- Holds three loose copper shells on the plastic hub of a small motor's commutator, at up to 5,200 rpm.
- The shells make a 6.0 mm round with three narrow gaps. The ring goes on from their free end and stops at their tangs, which is the datum.
- A brush runs on the same round from 2.1 mm behind the datum, and the rotor floats 0.1 mm either way.
- A ring varistor with an 8.2 mm bore slips over this part afterwards and lies against the tangs. It and the coils' ends are then soldered to them.
- The shells carry 12 V between them and must stay insulated.
- 200,000 a year; indoor motor, never opened.

The ring has to insulate, and to stretch on and stay tight, so it is moulded in unfilled nylon. A metal ring would short the shells. PA6 melts at about 220 °C, roughly where solder does, so the iron must touch the tangs only briefly and only outside the varistor, and the solder run in from there to the varistor's tinned face, or the ring softens and lets the shells go.

Its bore is 5.92 mm, 0.08 under the shells. Pressing it on stretches it by 0.08 / 5.92 = 1.4%, which PA6 takes without cracking, and the squeeze clamps all three shells at once. Each shell weighs roughly 0.12 g, so at full speed it pulls outward with only about 0.1 N.

The outside is 8 mm. That gives a wall of 1 mm and lets the varistor slip over. The ring is 1.5 mm long, which leaves 0.6 mm to the brush, or 0.5 with the rotor's float.

Chamfers of 0.25 mm open the bore to 6.4 mm at both ends, so the ring starts over the shells by itself, either way round. The mould parts at the ring's middle and is gated at its rim. On a plain round rim the gate's stub would stop the varistor, which clears the stretched ring by less than 0.1 mm a side. So the rim has a flat 0.3 mm deep for the gate, and the stub on it must stay lower than that. The wall behind the flat is 0.74 mm, and stretches by at most 1.4% × 1.04 / 0.74 = 2%, which PA6 takes too.

The model, in CadQuery:

```python
"""Commutator ring. Pressed over the three shells up to their tangs, it clamps them to the hub."""

import cadquery as cq

DEEP_PRESS = 0.08  # on the diameter; the nylon ring stretches by this much
EDGE = 0.15
COMMUTATOR_D = 6
RING_D = 8
RING_T = 1.5
RING_EDGE = 0.25
GATE_FLAT = 0.3  # the gate's stub stands on this flat of the rim, clear of the varistor


def sleeve(bore, outside, length, inner, outer):
    """A tube with its four edges broken."""
    a, b = bore / 2, outside / 2
    return (
        cq.Workplane("XZ")
        .polyline([(a + inner, 0), (b - outer, 0), (b, outer), (b, length - outer), (b - outer, length), (a + inner, length), (a, length - inner), (a, inner)])
        .close()
        .revolve(360, (0, 0, 0), (0, 1, 0))
    )


ring = sleeve(COMMUTATOR_D - DEEP_PRESS, RING_D, RING_T, RING_EDGE, EDGE)
ring = ring.cut(
    cq.Workplane("XY")
    .box(RING_D, RING_D, RING_D, centered=(False, True, True))
    .translate((RING_D / 2 - GATE_FLAT, 0, 0))
)

result = ring
```
